- 100,000 a year are needed as the hinge pin of a small spring gate on a key ring.
- The gate is a round 8 mm bar with two cheeks. Each has a 2.6 mm hole and a flat seat 4 mm across. The seats face outward, 6.6 mm apart and 0.7 mm below the bar's surface. The axis of the holes passes 0.5 mm to one side of the bar's own axis.
- Between the cheeks is a fixed lug, 2.2 mm thick, with a 2.6 mm hole.
- The pin goes in from one side and is secured from the other at a hand bench. The gate must still turn freely.
- Worst load: 170 N across the pin from the lug, shared by the two cheeks, when the open gate is squeezed.
- Nothing may stand more than 0.3 mm above the bar, where it would catch on pockets.

A pin closed from one side at the bench suggests a semi-tubular rivet. Brass C260 is ductile enough to be cold headed from wire and then rolled over.

The shank is 2.5 mm, for 0.1 mm of play in the holes. In double shear 170 N gives 170 / (2 x 4.9) = 17 MPa. Bending between lug and cheeks is higher, an estimated 110 MPa, and is to be tested.

The low domed head is 3.7 mm across and 0.7 mm high, so it fits its seat and its crown ends level with the bar. The tail is hollow, 1.8 mm across, for only the last 0.6 mm below the seat. The thin wall there curls out to 3.7 mm without a heavy blow that would squeeze the cheeks onto the lug, and the shank stays solid where it is sheared. The curl stands 0.45 mm above its seat. As the pin sits 0.5 mm off the bar's axis, the round bar falls away under one side of head and curl, and their rims stand up to 0.25 mm above it there, within the 0.3 mm allowed.

The part in CadQuery (millimetres):

```python
"""Rivet."""

import math

import cadquery as cq

RIVET_SEAT_Z = 3.3
RIVET_D, RIVET_HEAD_D, RIVET_BORE, RIVET_CURL = 2.5, 3.7, 1.8, 0.45
RIVET_HEAD_H, RIVET_DEEP = 0.7, 0.6

z, r = RIVET_SEAT_Z, RIVET_HEAD_D / 2

# domed head: a spherical cap centred on the axis
dome_h = RIVET_HEAD_H * 2 / 3
dome_r = (r**2 + dome_h**2) / (2 * dome_h)
half_angle = math.atan2(dome_h, r)
dome_mid = (
    dome_r * math.sin(half_angle),
    -z - RIVET_HEAD_H + dome_r * (1 - math.cos(half_angle)),
)

rivet = (
    cq.Workplane("XZ")
    .moveTo(r, z)
    .lineTo(RIVET_D / 2, z)
    .lineTo(RIVET_D / 2, -z)
    .lineTo(r, -z)
    .lineTo(r, -z - RIVET_HEAD_H / 3)
    .threePointArc(dome_mid, (0, -z - RIVET_HEAD_H))
    .lineTo(0, z - RIVET_DEEP)
    .lineTo(RIVET_BORE / 2, z - RIVET_DEEP)
    .lineTo(RIVET_BORE / 2, z)
    .threePointArc(((r + RIVET_BORE / 2) / 2, z + RIVET_CURL), (r, z))  # rolled tail
    .close()
    .revolve(360, (0, 0, 0), (0, 1, 0))
)

result = rivet
```
